- Ties two parallel lift chains to a load. One anchor serves the arm of a palletizer, one its counterweight; both should be the same piece.
- Chains: 10B-1, pitch 15.875, rollers 10.16, 9.65 between the inner plates, 17 wide over the plates, 14.7 high. They run 40 mm apart, their middle 32.8 mm from the mounting face.
- The chains are endless and must be gripped anywhere along their run, without removing a link.
- Pull: 3.9 kN at full drive force; one chain alone must hold it if the other breaks.
- At the arm, the anchor is fixed from behind its mounting plate, and a wall stands 57 mm in front of the mounting face. It is clamped to the chains before that plate goes on.
- At the counterweight, it is reached only from the chains' side, through a 66 x 130 mm window.
- Quantity: 120 a year.

Gripping an endless chain means reaching between its rollers. The anchor therefore has two rows of five teeth, 8 mm wide and 5.4 mm thick, which stand in the 5.7 mm gaps. They are 15.2 mm high, so a keeper plate closes over them without pinching the 14.7 mm links.

Teeth never share a load evenly. If two carry a lone chain's 3.9 kN, each bends with 1,950 N x 7.6 mm, or about 380 MPa. Mild steel would yield, so the block is milled from 42CrMo4 in its usual tempered state.

The body is 60 x 90 mm, narrower than the window, and 40.4 mm deep, which puts the chains at their distance and leaves room for the keeper.

One piece suits both places because it can be fixed from either side. Three holes run through it for screws from the front, and four M8 threads in the back take screws from behind. At the arm the three holes only hold the keeper, which is tapped there: its screws come from the back, and their heads are sunk below the mounting face. Two blind dowel holes carry the pull.

The part in build123d (millimetres):

```python
"""Chain anchor. z = 0 is at the teeth's tips, under the keeper; the mounting face is at z = -ANCHOR_T, and the chains run along y."""

from functools import cache
from math import pi, radians, sin, tan
from types import SimpleNamespace as Sizes
from build123d import *

X, Y, Z = Vector(1, 0, 0), Vector(0, 1, 0), Vector(0, 0, 1)
HANGING = (Align.CENTER, Align.CENTER, Align.MAX)


def corners(a, b, x=0, y=0):
    """Four points, a and b to each side of (x, y)."""
    return [(x + i * a, y + j * b) for i in (-1, 1) for j in (-1, 1)]


def row(pitch, count):
    """Evenly spaced places, centred on 0."""
    return [pitch * (k - (count - 1) / 2) for k in range(count)]


PITCH = {4: 0.7, 5: 0.8, 6: 1, 8: 1.25, 10: 1.5, 12: 1.75, 16: 2}  # ISO 261, coarse
CLEAR = {4: 4.5, 5: 5.5, 6: 6.6, 8: 9, 10: 11, 12: 13.5, 16: 17.5}  # ISO 273, medium
DOWEL_D = 8
DOWEL_OUT = 8
DOWEL_ROOM = 2
DRILL_POINT = 118
HEAD_SINK = 14  # counterbore for an M8 cap screw
RAIL_30 = Sizes(w=28, h=26, waist=20.5, pitch=80, screw=8, hole=9, head=14, sink=12, top=45, gap=6, block_w=60, block_l=70, over=97.4, holes=corners(20, 20), deep=10)
CHAIN_PITCH = 15.875
SPROCKET_TEETH = 19
SPROCKET_R = CHAIN_PITCH / 2 / sin(pi / SPROCKET_TEETH)
SKIM = 1
FRONT_WALL_X = 104
LIFT_SEAT_T = 13
LIFT_RAIL_X = FRONT_WALL_X + LIFT_SEAT_T
LIFT_SHAFT_X = 80
CHAIN_Y = 20
ANCHOR_W = 60
ANCHOR_H = 90
ANCHOR_RIB = 19
ANCHOR_DEEP = 15.2
ANCHOR_TOOTH, ANCHOR_TEETH = (8, 5.4), [(y, z) for y in (-CHAIN_Y, CHAIN_Y) for z in row(CHAIN_PITCH, 5)]  # they stand between the rollers
ANCHOR_SCREWS, ANCHOR_SINK, ANCHOR_MOUNTS, ANCHOR_THREAD, ANCHOR_DOWELS = [(0, z) for z in row(25, 3)], 9, corners(20, 25), 16, [(y, 0) for y in row(40, 2)]
LIFT_PLATE_X = LIFT_RAIL_X + RAIL_30.top
ANCHOR_T = LIFT_PLATE_X - SKIM - LIFT_SHAFT_X - SPROCKET_R + ANCHOR_DEEP / 2


def frame(origin, x, z):
    return Location(Plane(origin, x_dir=x, z_dir=z))


def toward(point, way):
    """A round part at point, its own z along way."""
    return frame(point, Y if abs(way.Y) < 0.5 else X, way)


def drill(points, d):
    """Holes right through, along z."""
    with Locations(*points):
        Cylinder(d / 2, 1000, mode=Mode.SUBTRACT)


def bore(places, d, depth):
    """Holes from each place along its -z."""
    with Locations(*places):
        Cylinder(d / 2, depth, align=HANGING, mode=Mode.SUBTRACT)


def tap(places, d, depth):
    """Blind threads; the core hole goes three pitches further."""
    bore(places, d - PITCH[d], depth + 3 * PITCH[d])
    bore(places, d, depth)


def dowel_holes(places, depth):
    """Blind and reamed; they end in the drill's point."""
    bore(places, DOWEL_D, depth + DOWEL_ROOM)
    with Locations(*[at * Pos(0, 0, -depth - DOWEL_ROOM) for at in places]):
        Cone(0, DOWEL_D / 2, DOWEL_D / 2 / tan(radians(DRILL_POINT / 2)), align=HANGING, mode=Mode.SUBTRACT)


@cache
def make_chain_anchor():
    with BuildPart() as anchor:
        Box(ANCHOR_W, ANCHOR_H, ANCHOR_T, align=HANGING)
        with BuildSketch():
            Rectangle(ANCHOR_W, ANCHOR_H)
            Rectangle(ANCHOR_RIB, ANCHOR_H, mode=Mode.SUBTRACT)
            with Locations(*ANCHOR_TEETH):
                Rectangle(*ANCHOR_TOOTH, mode=Mode.SUBTRACT)
        extrude(amount=-ANCHOR_DEEP, mode=Mode.SUBTRACT)
        drill(ANCHOR_SCREWS, CLEAR[8])
        bore([toward((y, z, -ANCHOR_T), -Z) for y, z in ANCHOR_SCREWS], HEAD_SINK, ANCHOR_SINK)
        tap([toward((y, z, -ANCHOR_T), -Z) for y, z in ANCHOR_MOUNTS], 8, ANCHOR_THREAD)
        dowel_holes([toward((y, z, -ANCHOR_T), -Z) for y, z in ANCHOR_DOWELS], DOWEL_OUT)
    return anchor.part


result = make_chain_anchor()
```
